This shaft turns a small helicopter's main rotor at 1,220 rpm, with up to 54 N m, and carries 400 N of lift, 800 N at 2 g. Heights are from the underside of its lowest bearing. Three ball bearings of 20 mm bore sit at 0 to 12, 139 to 151 and 183 to 195 mm; the lowest takes the lift on its inner ring, from below. A gear hub is cross-bolted with M6 at 28 mm. A collar grips at 195 to 211 mm, and a plain bearing of the swashplate slides between 246 and 280 mm. The rotor hub's 20 mm bore starts at 315 mm and ends at 371 mm, with an M6 cross bolt at 351 mm. The shaft must slide through all bearings at assembly. It works in dust and spray; 200 are needed a year.

Everything on this shaft has a 20 mm bore, so one plain diameter does: hardened ground bar, hard-chromed against the spray, sawn to 365.5 mm and drilled. At 19.96 mm over the chrome it slides through the bearings and gives the swashplate a hard track.

Lift leaves at the bottom. An M8 thread, 18 mm deep, takes a screw and washer that bear on the lowest inner ring. Two 6.1 mm cross holes, in the same direction, take the torque at gear and rotor hub.

Above the top bearing the bar is bored to 14 mm, 155 mm deep, which saves about 190 g. The remaining tube sees 54,000 x 10 / 11,800 = 46 MPa of torsion. At the upper cross hole the bolt presses on two 3 mm walls with 54,000 / 17 = 3.2 kN each, or about 176 MPa, which hardened steel bears. Below, where the bearings and the collar grip, the bar is solid but for the drill's tip and the M8 thread.

The model, in CadQuery:

```python
"""Mast, along z from its lower end, which lies 0.5 above the underside of the lowest bearing.

The constants in _Z are heights above the ground; that underside is at LOWER_Z.
"""

import cadquery as cq

PITCH = {3: 0.5, 4: 0.7, 5: 0.8, 6: 1, 8: 1.25}  # ISO metric coarse
LEAD_IN = 0.5
RUN = 0.04  # comes off a shaft that runs in its bore
MAST_THREAD = (8, 18)
MAST_D = 20
LOWER_Z = 385
GEAR_PIN_Z = 413
HUB_Z = 773
MAST_Z = (LOWER_Z + 0.5, HUB_Z - 22)
MAST_BORE = (14, 155)  # hollow above its top bearing
HEAD_PIN_Z, CROSS_HOLE = 736, 6.1


def turned(profile):
    """Revolves a profile of (radius, height) about the z axis."""
    return cq.Workplane("XZ").polyline(profile).close().revolve(360, (0, 0), (0, 1))


def tapped(d, depth):
    """Blind threads, drilled three pitches deeper."""
    core, floor = (d - PITCH[d]) / 2, depth + 3 * PITCH[d]
    return turned([(0, 0), (d / 2, 0), (d / 2, depth), (core, depth), (core, floor), (0, floor + 0.6 * core)])


length = MAST_Z[1] - MAST_Z[0]
bore, depth = MAST_BORE

mast = (
    cq.Workplane("XY")
    .circle((MAST_D - RUN) / 2)
    .extrude(length)
    .faces("<Z or >Z")
    .edges()
    .chamfer(LEAD_IN)
)
mast = mast.cut(tapped(*MAST_THREAD))
mast = mast.cut(
    turned([(0, length), (bore / 2, length), (bore / 2, length - depth), (0, length - depth - 0.3 * bore)])
)
mast = mast.cut(
    cq.Workplane("YZ")
    .pushPoints([(0, z - MAST_Z[0]) for z in (GEAR_PIN_Z, HEAD_PIN_Z)])
    .circle(CROSS_HOLE / 2)
    .extrude(MAST_D / 2, both=True)
)

result = mast
```
